- Two of these, one from each side, centre the lower eye of a shock absorber between the plates of a wheel arm.
- Datum: the middle plane of the eye.
- The eye has a lined bore of 12 mm and is 20 mm wide. It swings by about 8 degrees and must not be clamped.
- The plates' inner faces lie 17.5 mm to each side of the datum, with 8.4 mm holes.
- An M8 bolt with a lock nut runs through everything and is tightened firmly.
- Load: up to 1.4 kN across the bolt on a bump.
- The joint lies open to mud and water, and gets no grease.
- Yearly need: 1,200.

The eye has to turn freely while the bolt is tight, so the bushes and not the eye must take the clamping. Each has a spigot of 11.95 mm that fills half of the eye, and a 16 mm collar that reaches out to the plate.

The spigots stop 0.1 mm short of the middle. Tightening closes that 0.2 mm gap, and then the two bushes form a solid spacer. The collars begin 10.3 mm out, so the eye keeps about 0.2 mm of play on each side. At 1.4 kN the eye presses on the spigots with 1,400 / (12 x 20) = 6 MPa.

The lining runs on the bare surface, where paint would wear off and plain steel would rust, so I use stainless steel. Grade 303 cuts freely, which matters at 1,200 turned pieces a year. The 8.2 mm bore passes the bolt, and all the ends are chamfered.

CAD program (build123d, mm):

```python
"""Shock bush."""

from build123d import *

ARM_GAP = 35
EYE_D = 12
EYE_W = 20
SHOCK_BUSH_BORE = 8.2


def turned(profile):
    """A solid of revolution about z through (radius, height) corners."""
    return Solid.revolve(Face(Wire.make_polygon([(r, 0, z) for r, z in profile])), 360, Axis.Z)


def bored_profile(outside, bore, lead=0.5):
    low, high, r = outside[0][1], outside[-1][1], bore / 2
    return [(r, low + lead), (r + lead, low), *outside, (r + lead, high), (r, high - lead)]


def shock_bush_profile():
    """z from the shock's middle plane, outward"""
    r, shoulder = EYE_D / 2 - 0.025, EYE_W / 2 + 0.3
    return [(r - 0.5, 0.1), (r, 0.6), (r, shoulder), (8, shoulder), (8, ARM_GAP / 2 - 0.5), (7.5, ARM_GAP / 2)]


with BuildPart() as bush:
    add(turned(bored_profile(shock_bush_profile(), SHOCK_BUSH_BORE, 0.3)))

result = bush.part
```
